- Keeps a card bracket's tab down on its shelf while the bracket's screw is out. The screw, not this part, carries the card.
- Datum: middle of the part's own window in the rear wall, mid-thickness of that 1 mm wall, top of the shelf; x right, y back, z up, in mm.
- Window: 12.4 wide, z 5.6 to 14.6. The part goes in from inside, by hand, without tools.
- Tab: 0.8 thick on the shelf, y from -19 to -7.6.
- Bracket screw: head 5.6 across, at x = 10.5, y = -12; it must stay reachable from above.
- Neighbouring slots repeat every 20.32.
- Indoors, up to 55 °C. Eleven per server, 44,000 a year.

At 44,000 a year the part should fall from the mould finished. Everything it does can be drawn in one side view, so it is a plain profile 12 mm wide in PC-ABS V0, parted in its middle plane, with 0.5° of draft each way and no side cores.

Two legs, 1.4 mm thick, pass through the window. Behind the wall, barbs stand out 0.6 mm; in front, shoulders stop the clip. Shoulder and barb are 1.2 mm apart, for 1 mm of sheet. Going in, each leg bends 0.6 mm over 9.1 mm: 1.5 x 1.4 x 0.6 / 9.1² = 1.5% strain, acceptable for a part that is snapped in rarely.

From the legs an arm reaches forward and turns down as a finger 1.6 mm thick. It ends 0.1 mm above the tab. The 12 mm width leaves 1.7 mm to its own screw's head and 1 mm to the next slot's, so a driver still gets in.

CAD program (CadQuery, mm):

```python
"""Slot clip. Two legs snap into the rear panel; the finger stands over a bracket's tab and keeps it on the shelf."""

import math
import cadquery as cq


def inset(points, distance):
    """The corners of a counterclockwise outline after its sides move inward, with sharp corners."""
    moved = []
    for before, (y, z), after in zip(points[-1:] + points[:-1], points, points[1:] + points[:1]):
        a = cq.Vector(before[1] - z, y - before[0]).normalized()
        b = cq.Vector(z - after[1], after[0] - y).normalized()
        shift = (a + b) * (distance / (1 + a.dot(b)))
        moved.append((y + shift.x, z + shift.y))
    return moved


def polygon_face(points):
    return cq.Face.makeFromWires(cq.Wire.makePolygon([cq.Vector(*p) for p in points], close=True))


outline = [
    (-10, 5.6), (-2.1, 5.6), (-2.1, 4.4), (-0.6, 4.4), (-0.6, 5.6), (0.6, 5.6), (0.6, 5), (2.6, 6.2), (2.6, 7), (-8.5, 7),
    (-8.5, 13.2), (2.6, 13.2), (2.6, 14), (0.6, 15.2), (0.6, 14.6), (-0.6, 14.6), (-0.6, 15.8), (-2.1, 15.8), (-2.1, 14.6),
    (-10, 14.6), (-13, 17), (-19, 17), (-23, 20), (-23.9, 18.8), (-19, 15), (-17, 15), (-17, 0.9), (-15.4, 0.9), (-15.4, 15.5),
    (-13.5, 15.5), (-10, 12.8),
]

# The sides have 0.5 degrees of draft from the middle toward both ends
middle = [(0, y, z) for y, z in outline]
end_outline = inset(outline, 6 * math.tan(math.radians(0.5)))

faces = []
for x in (-6, 6):
    end = [(x, y, z) for y, z in end_outline]
    faces.append(polygon_face(end))
    for i in range(len(outline)):
        faces.append(polygon_face([middle[i - 1], middle[i], end[i], end[i - 1]]))

clip = cq.Solid.makeSolid(cq.Shell.makeShell(faces))

result = cq.Workplane(obj=clip)
```
